A robot hand closes its thumb with a cord and opens it with an elastic. This is the last segment. The datum is its hinge, which lies on y; z points back along the thumb, and x toward the palm.

- Hinge pin: 2 diameter, 16 long, held fast in the segment before.
- That segment's fork: ears 17 wide over all, 8.6 apart, rounded to 7 about the pin. The gap between them ends 7.6 above the hinge.
- A heel behind the fork, on the −x side, ends 7.5 below the hinge and must stop this segment when straight.
- Bend: 0 to 80° toward x.
- Cord: 0.6 thick, at x 4.5; pull 9.6 N for long, 27 N at stall. Elastic: 1.2 thick, at x −4.5. Both end here in knots.
- The end of the thumb lies 30 to 40 from the hinge.
- 60 a year.

A tongue 8 wide fits the 8.6 gap with 0.3 on each side, and its 2.3 hole turns freely on the fixed pin. The body begins 7.6 below the hinge. That clears the rounded ears by 0.6 and leaves 0.1 to the heel, so the heel stops the thumb at straight.

Cord and elastic run in 2 mm channels, 4.5 on either side of the hinge line. In the tongue they pass through a slot 2 wide that leaves a round core, 7 across, about the pin. Over this core the elastic keeps a lever of about 4 when the joint is bent. The cord lifts off it toward the palm, and its lever grows from 4.5 to over 8 at 80°. Both channels end at one 4 mm cross hole, 26 from the hinge, where the knots lie and can be reached.

The segment reaches 34 from the hinge, with a slope on the palm's side of its end. It is printed in PLA, lying down: the layers run along the thumb, so neither the cord's pull nor a knock on the tip peels them apart.

The model, in build123d:

```python
"""Thumb tip."""

import math
from build123d import *

ADD, CUT, KEEP, HERE = Mode.ADD, Mode.SUBTRACT, Mode.INTERSECT, Location()
FAR = 300  # beyond any piece
SLIP = 0.1
PLAY = 0.3
FINGER_WIDE, FINGER_R, TONGUE, CORD_Y, CHANNEL = 17, 7, 8, 4.5, 2
PHALANX = 42
THUMB_TIP = 34
HEEL = (4.5, FINGER_R + 0.5)
FINGER_PIN, KNUCKLE_PIN = (2, 16), (3, 76)


def rounded_outline(corners, lift):
    """A face through corners, each rounded to its radius; lift sets (u, v) in space."""
    points, arcs = [Vector(*lift(*c[:2])) for c in corners], []
    for k, (p, corner) in enumerate(zip(points, corners)):
        a, b = (points[k - 1] - p).normalized(), (points[(k + 1) % len(points)] - p).normalized()
        r, half = corner[2] if len(corner) > 2 else 0, math.radians(a.get_angle(b)) / 2
        back = r / math.tan(half) if r > 0 else -r
        arcs.append((p + a * back, p + (a + b).normalized() * (r / math.sin(half) - r) if r > 0 else None, p + b * back))
    edges = []
    for (start, middle, end), after in zip(arcs, arcs[1:] + arcs[:1]):
        if middle is not None:
            edges.append(Edge.make_three_point_arc(start, middle, end))
        elif start != end:
            edges.append(Edge.make_line(start, end))
        if (after[0] - end).length > 1e-6:
            edges.append(Edge.make_line(end, after[0]))
    return Face(Wire(edges))


def lifted(axis, w):
    return {"x": lambda u, v: (w, u, v), "y": lambda u, v: (u, w, v), "z": lambda u, v: (u, v, w)}[axis]


def plate(axis, span, corners, mode=ADD, at=HERE):
    """An outline extruded over span along axis; its corners are (y, z) on x, (x, z) on y and (x, y) on z."""
    way = Vector(*lifted(axis, span[1] - span[0])(0, 0))
    extrude(at * rounded_outline(corners, lifted(axis, span[0])), way.length, dir=(at * Pos(way)).position - at.position, mode=mode)


def block(xs, ys, zs, mode=ADD, r=0, along="z", at=HERE):
    """A box whose edges along one axis are rounded."""
    span, us, vs = {"x": (xs, ys, zs), "y": (ys, xs, zs), "z": (zs, xs, ys)}[along]
    plate(along, span, [(us[i], vs[k], r) for i, k in ((0, 0), (1, 0), (1, 1), (0, 1))], mode, at)


def rods(axis, span, d, centres=((0, 0),), mode=ADD, at=HERE):
    """Round bosses or holes over span along axis."""
    low, high = sorted(span)
    add([at * Solid.make_cylinder(d / 2, high - low, Plane(lifted(axis, low)(*c), z_dir=lifted(axis, 1)(0, 0))) for c in centres], mode=mode)


def both(half):
    return -half, half


def heel(half, at):
    """Behind a hinge that lies on y and bends toward x."""
    block((-FINGER_R, HEEL[0] - FINGER_R), both(half), (-HEEL[1], 2), r=1.5, along="y", at=at)


length = THUMB_TIP
tip = True

r, half, root = FINGER_R, FINGER_WIDE / 2, -FINGER_R - 0.6
with BuildPart() as segment:
    if tip:
        plate("y", both(half), [(-r, root), (r, root), (r, 6 - length), (r - 6, -length, 3), (1 - r, -length + 2, 5)])
    else:
        plate("y", both(half), [(-r, root), (r, root), (r, -length - r, r), (-r, -length - r, r)])
        heel(half, Pos(0, 0, -length))
    plate("z", (-FAR, 0), [(-r, -half, 3), (r - 1.5, -half), (r, 1.5 - half), (r, half - 1.5), (r - 1.5, half), (-r, half, 3)], KEEP)
    plate("y", both(TONGUE / 2), [(-r, root), (r, root), (r, r, r), (-r, r, r)])
    with BuildPart(mode=CUT):
        block(both(r), both(CHANNEL / 2), (root, r))
        rods("y", both(CHANNEL), 7, mode=CUT)
    rods("y", both(half), FINGER_PIN[0] + PLAY if length != PHALANX else KNUCKLE_PIN[0] + PLAY, mode=CUT)
    rods("z", (root, 7 - length), CHANNEL, [(CORD_Y, 0), (-CORD_Y, 0)], CUT)
    if tip:
        rods("x", both(r), 4, [(0, 8 - length)], CUT)  # both knots lie here
    else:
        block(both(r), both(TONGUE / 2 + PLAY), (-FAR, -length + r + 0.6), CUT)
        rods("y", both(half), FINGER_PIN[0] + SLIP, [(0, -length)], CUT)

result = segment.part
```
